This frame joins drive, electronics, battery and camera nose of a 0.5 kg indoor rover. From the floor under the axle's middle (x forward, y left, z up, mm), two servos have shafts at x 0, z 29, ear undersides at y ±29, cases 41.3 x 20.4 with the shaft 10.3 from the rear end, ears 54.5 long, M3 holes on 48 x 10. Wheels begin at y ±41.1. The nose hangs on two M3 screws at x 35.7, y ±7.5; its seats at z 30.2 are 5.8 wide and 2.1 deep, the left one 0.4 longer across.

A controller lies at z 44.5 on M3 points (−25.9, −34.7), (26.1, −29.6) and (26.1, −1.6). Its solder reaches z 43.3, and 3.9 mm support tips reach z 41.8 at (−19.9, −25.7), (−19.9, −3.2), (17.1, −20.2), (17.1, −3.2). A battery clamp screws on at (−13.7, 33) and (8.3, 33). Sills push the nose back with 20 N at z 7.4. We need 20 yearly.

Everything hangs from one level, so the frame is a 4.5 mm deck with two side frames and two posts. At 20 a year it is printed in PLA, deck on the bed, and all of these grow upward without support.

Each servo bay is 42.2 long and open below, so the servo slides in from underneath. Its ears bear on a 4 mm wall, where hexagon pockets 1.5 deep stop the nuts turning and leave 2.5 mm under them. The deck ends at y ±38.5, 2.6 mm short of the wheels.

The posts end in 5.6 mm spigots, 1.8 high, which enter the nose's seats. A 20 N sill hit acts 32 mm below the posts' roots: 640 N mm over about 195 mm³ is 3.3 MPa; the deck behind sees about 9.

Holes of 4 mm take heat-set inserts for board and clamp; the board's three have heads 0.5 high, which carry it at z 44.5, clear of the deck. Grooves 1.8 deep clear the solder, and four 4.3 mm pockets receive the support tips and so locate the board.

CAD program (build123d, mm):

```python
"""Chassis."""

from build123d import *

AXLE_Z = 29
M3_HOLE = 3.4
M3_NUT_AF = 5.5
NUT_PLAY = 0.35
INSERT_D = 4
LEAD_IN = 0.4
PILOT_PLAY = 0.2  # on each side of a support's 3.9 tip in its pocket
SERVO_L = 41.3
SERVO_AXIS = 10.3  # from the nearer end of the case
SERVO_MID = SERVO_L / 2 - SERVO_AXIS
SERVO_HOLES = (48, 10)
SERVO_SEAT_Y = 29
DECK_Z, DECK_T = 44, 4.5
DECK_REAR, DECK_FRONT, DECK_HALF = -21, 30.5, 38.5
LEG_FRONT, LEG_INNER_Y, LEG_BOTTOM = 41.2, 25, 19.4
EAR_WINDOW, SERVO_BAY = 55.2, 42.2
EAR_NUT_SINK = 1.5
SHELF_REAR, SHELF_HALF = -30, 30  # carries the controller's tail
LUG_D = 7.6
LEAD_RELIEF = 1.8  # grooves under the controller's solder joints
JACK_RELIEF = 4.6  # width of the groove under the power jack's centre and switch tabs
REST_POCKET = 3  # depth of the holes in which the tips of the breadboard's rests locate the controller
NOSE_HALF, SLOT_HALF = 11.5, 3.5
POST_REAR, POST_FRONT, POST_SEAT_Z = SERVO_MID + SERVO_BAY / 2, 40, 30.2
POST_SCREWS = [((POST_REAR + POST_FRONT) / 2, side * (NOSE_HALF + SLOT_HALF) / 2) for side in (-1, 1)]
SPIGOT_D, SPIGOT_H = 5.6, 1.8  # each post enters the nose
PITCH = 2.54
BOARD_X = -39.9
BOARD_Y = -37.2
BOARD_HOLES = [(13.97, 2.54), (66.04, 7.62), (66.04, 35.56), (15.24, 50.8)]
HEADERS = {  # first pin, columns, rows
    "power": ((27.94, 2.54), 8, 1),
    "analog": ((50.8, 2.54), 6, 1),
    "digital low": ((45.72, 50.8), 8, 1),
    "digital high": ((18.8, 50.8), 10, 1),
    "servo low": ((45.72, 41.91), 8, 3),
    "servo high": ((28.96, 41.91), 6, 3),
    "sensor": ((46.99, 6.35), 6, 3),
    "program": ((63.63, 25.4), 2, 3),
}
JACK_AT = (11.9, 11)
JACK_TABS = [(0, 0, 90), (-6, 0, 90), (-3, -4.7, 0)]  # centre, sleeve, switch: place and way of the slot
RESET_AT = (21.4, 3.6)
RESET_PITCH = 4.5
RESET_LEGS = (7, 2.5)
BULK_AT = (35, 20)
BULK_PITCH = 2.5
RESTS = [(20, 11.5), (20, 34), (57, 17), (57, 34)]  # snap-in supports carry the breadboard 1 above the header pins
REST_BARB_D = 3.9
HOLDER_X = -2.7
CLAMP_SCREWS = [(HOLDER_X + side * 11, 33) for side in (-1, 1)]
BOARD_SCREWS = [(BOARD_X + x, BOARD_Y + y) for x, y in BOARD_HOLES[:3]]
EAR_HOLES = [(SERVO_MID + i * SERVO_HOLES[0] / 2, j * SERVO_HOLES[1] / 2) for i in (-1, 1) for j in (-1, 1)]


def block(x0, x1, y0, y1, z0, z1, mode=Mode.ADD):
    """A box between two corners, in the part that is being built."""
    with Locations(((x0 + x1) / 2, (y0 + y1) / 2, (z0 + z1) / 2)):
        Box(abs(x1 - x0), abs(y1 - y0), abs(z1 - z0), mode=mode)


def post(d, z0, z1, places=((0, 0),), mode=Mode.ADD):
    """Upright cylinders, in the part that is being built."""
    with Locations(*[(x, y, (z0 + z1) / 2) for x, y in places]):
        Cylinder(d / 2, abs(z1 - z0), mode=mode)


def seat(d, depth):
    """A blind round seat with a chamfered mouth, below each of the current locations."""
    CounterSinkHole(d / 2, d / 2 + 0.3, depth, counter_sink_angle=90)


def grid(columns, rows, first=(0, 0)):
    """Pin places on the 2.54 grid, column by column."""
    return [(first[0] + i * PITCH, first[1] + j * PITCH) for i in range(columns) for j in range(rows)]


def header_pins(name):
    first, columns, rows = HEADERS[name]
    return grid(columns, rows, first)


RESET_PINS = [(side * RESET_PITCH / 2, 0) for side in (-1, 1)] + [(side * RESET_LEGS[0] / 2, RESET_LEGS[1]) for side in (-1, 1)]
RESET_HOLES = [(RESET_AT[0] + x, RESET_AT[1] + y) for x, y in RESET_PINS]
BULK_PINS = [(BULK_AT[0], BULK_AT[1] + k * BULK_PITCH / 2) for k in (1, -1)]

under = DECK_Z - DECK_T
with BuildPart() as chassis:
    with BuildSketch(Plane.XY.offset(under)):  # deck
        with Locations(((DECK_REAR + DECK_FRONT) / 2, 0)):
            Rectangle(DECK_FRONT - DECK_REAR, 2 * DECK_HALF)
        with Locations((DECK_REAR, 0)):
            Rectangle(2 * (DECK_REAR - SHELF_REAR), 2 * SHELF_HALF)
        with Locations((DECK_FRONT, 0)):
            Rectangle(POST_FRONT - DECK_FRONT, 2 * NOSE_HALF, align=(Align.MIN, Align.CENTER))
    extrude(amount=DECK_T)
    with BuildSketch(Plane.XY.offset(DECK_Z)):  # lug for the controller's rear screw
        with Locations(BOARD_SCREWS[0]):
            Circle(LUG_D / 2)
            Rectangle(LUG_D, LUG_D, align=(Align.MIN, Align.CENTER))
            Rectangle(LUG_D, LUG_D, align=(Align.CENTER, Align.MIN))
            Rectangle(LUG_D, LUG_D, align=(Align.MIN, Align.MIN))
    extrude(amount=-DECK_T)
    for side in (-1, 1):
        block(DECK_REAR, LEG_FRONT, side * LEG_INNER_Y, side * DECK_HALF, LEG_BOTTOM, DECK_Z)  # side frame
        for length, y in ((EAR_WINDOW, SERVO_SEAT_Y), (SERVO_BAY, LEG_INNER_Y)):
            block(SERVO_MID - length / 2, SERVO_MID + length / 2, side * y, side * DECK_HALF, LEG_BOTTOM, under, Mode.SUBTRACT)
        with BuildSketch(Plane.XZ.offset(-side * LEG_INNER_Y)):
            with Locations(*[(x, AXLE_Z + z) for x, z in EAR_HOLES]):
                Circle(M3_HOLE / 2)
        extrude(amount=side * (LEG_INNER_Y - SERVO_SEAT_Y), mode=Mode.SUBTRACT)
        with BuildSketch(Plane.XZ.offset(-side * LEG_INNER_Y)):  # pockets keep the ears' nuts from turning
            with Locations(*[(x, AXLE_Z + z) for x, z in EAR_HOLES]):
                RegularPolygon((M3_NUT_AF + NUT_PLAY) / 2, 6, major_radius=False, rotation=30)
        extrude(amount=-side * EAR_NUT_SINK, mode=Mode.SUBTRACT)
        block(POST_REAR, POST_FRONT, side * SLOT_HALF, side * NOSE_HALF, POST_SEAT_Z, under)  # post on the nose
    fillet(chassis.edges().filter_by(Axis.Z).group_by(Axis.X)[-1], 0.5)
    bay_mouth = chassis.edges().filter_by(Axis.Y).group_by(Axis.Z)[0]
    chamfer(bay_mouth.filter_by_position(Axis.X, SERVO_MID - SERVO_BAY / 2 - 1, SERVO_MID + SERVO_BAY / 2 + 1), LEAD_IN)
    post(SPIGOT_D, POST_SEAT_Z - SPIGOT_H, POST_SEAT_Z, POST_SCREWS)
    chamfer(chassis.edges().filter_by(GeomType.CIRCLE).filter_by(lambda edge: abs(edge.radius - SPIGOT_D / 2) < 0.01).group_by(Axis.Z)[0], 0.3)
    post(M3_HOLE, POST_SEAT_Z - SPIGOT_H, DECK_Z, POST_SCREWS, Mode.SUBTRACT)
    post(INSERT_D, under, DECK_Z, BOARD_SCREWS + CLAMP_SCREWS, Mode.SUBTRACT)
    with Locations(*[(BOARD_X + x, BOARD_Y + y, DECK_Z) for x, y in RESTS]):
        seat(REST_BARB_D + 2 * PILOT_PLAY, REST_POCKET)
    with BuildSketch(Plane.XY.offset(DECK_Z)):  # room for the solder joints
        for pins in [*map(header_pins, HEADERS), RESET_HOLES[:2], RESET_HOLES[2:], BULK_PINS]:
            (x0, y0), (x1, y1) = min(pins), max(pins)
            with Locations((BOARD_X + (x0 + x1) / 2, BOARD_Y + (y0 + y1) / 2)):
                Rectangle(x1 - x0 + PITCH, y1 - y0 + PITCH)
        with Locations((BOARD_X + JACK_AT[0], BOARD_Y + JACK_AT[1])):
            SlotCenterPoint(Vector(JACK_TABS[2][:2]) / 2, JACK_TABS[2][:2], JACK_RELIEF)
    extrude(amount=-LEAD_RELIEF, mode=Mode.SUBTRACT)

result = chassis.part
```
